Datum: the hopper's vertical axis, z = 0 on top of its rim.

- Closes the round mouth of a pellet hopper; opened by hand for every refill.
- Mouth: bore 63.4 mm, flat rim 71.5 mm outside.
- The bore has three right-hand grooves, 120° apart, lead 15 mm, open at the rim. They are 1.8 mm deep, 1.6 mm wide at the bottom, widening to about 2.4 at the bore. Their centres pass z = −4.1 at 0°, 120° and 240°.
- A loose guide piece inside the hopper, close against the wall of the bore, has its top at z = −5.3. The closed lid must stop it from rising more than 0.5 mm.
- A palm leans on the middle with 100 N.
- Wiped with 70% ethanol; mice may be near.
- 300 a year, with no money for a mould.

With no mould to be had, I print the lid in PA12 powder, on its edge so that the wide plate does not curl. A ring 62.8 mm across enters the bore with 0.3 mm play all round. It reaches 5 mm down, which leaves the guide piece 0.3 mm to rise.

Three thread pieces of 55° each stand 1.5 mm beyond the bore line into the grooves. The lowest flank is 4.8 mm below the rim, so at a lead of 15 mm the lid comes free in 4.8 / 15, about a third of a turn. Three starts spread the pull evenly round the rim.

The outside is a twelve-sided plate 4.2 mm thick and 71.5 mm over its corners: the flats give fingers a hold and the corners stay within the rim. Hollowed from below, it keeps a 2.5 mm roof over a radius of 28.9 mm. A palm's 100 N spread over that gives about 6 MPa, low for this nylon.

CAD program (build123d, mm):

```python
"""Lid. Origin: the middle of the face that lies on the rim."""

from build123d import *

WALL = 2.5
PLAY = 0.3  # between printed faces that slide
LEAD_IN = 0.4
HOPPER_BORE = 63.4
RIM_D = 71.5
LID_FLATS, LID_T, LID_TURN = 12, 4.2, 15
SPIGOT_H, SPIGOT_WALL = 5, 2.5
STARTS, LEAD, THREAD_OUT, THREAD_W, THREAD_DOWN, THREAD_ARC = 3, 15, 1.5, (2, 1), 3.8, 55  # the lid's three-start thread
DOWN = (Align.CENTER, Align.CENTER, Align.MAX)
CUT = Mode.SUBTRACT


def outline(plane, points):
    """A closed outline on a plane, facing the way the plane does."""
    area = sum(a[0] * b[1] - b[0] * a[1] for a, b in zip(points, [*points[1:], points[0]]))
    with BuildSketch(plane) as sketch:
        Polygon(*(points if area > 0 else points[::-1]), align=None)
    return sketch.sketch


def lid_thread(play, start, arc):
    """One start of the lid's thread, below a rim at z = 0; with play, its groove."""
    root, crest = HOPPER_BORE / 2 - 2 * PLAY, HOPPER_BORE / 2 + THREAD_OUT + play
    z, (wide, narrow) = LEAD * start / 360 - THREAD_DOWN, [w / 2 + play for w in THREAD_W]
    with BuildPart() as thread:
        with BuildLine() as path:
            Helix(LEAD, LEAD * arc / 360, root, center=(0, 0, z))
        sweep(outline(Plane.XZ, [(root, z - wide), (crest, z - narrow), (crest, z + narrow), (root, z + wide)]), path.line, is_frenet=True)
    return thread.part.rotate(Axis.Z, start)


spigot_r = HOPPER_BORE / 2 - PLAY
with BuildPart() as lid:
    with BuildSketch():
        RegularPolygon(RIM_D / 2, LID_FLATS, rotation=LID_TURN)
    extrude(amount=LID_T)
    Cylinder(spigot_r, SPIGOT_H, align=DOWN)
    chamfer(lid.edges().group_by(Axis.Z)[0], LEAD_IN)
    with PolarLocations(0, STARTS):
        add(lid_thread(0, 0, THREAD_ARC))
    with Locations((0, 0, LID_T - WALL)):
        Cylinder(spigot_r - SPIGOT_WALL, SPIGOT_H + LID_T, align=DOWN, mode=CUT)

result = lid.part
```
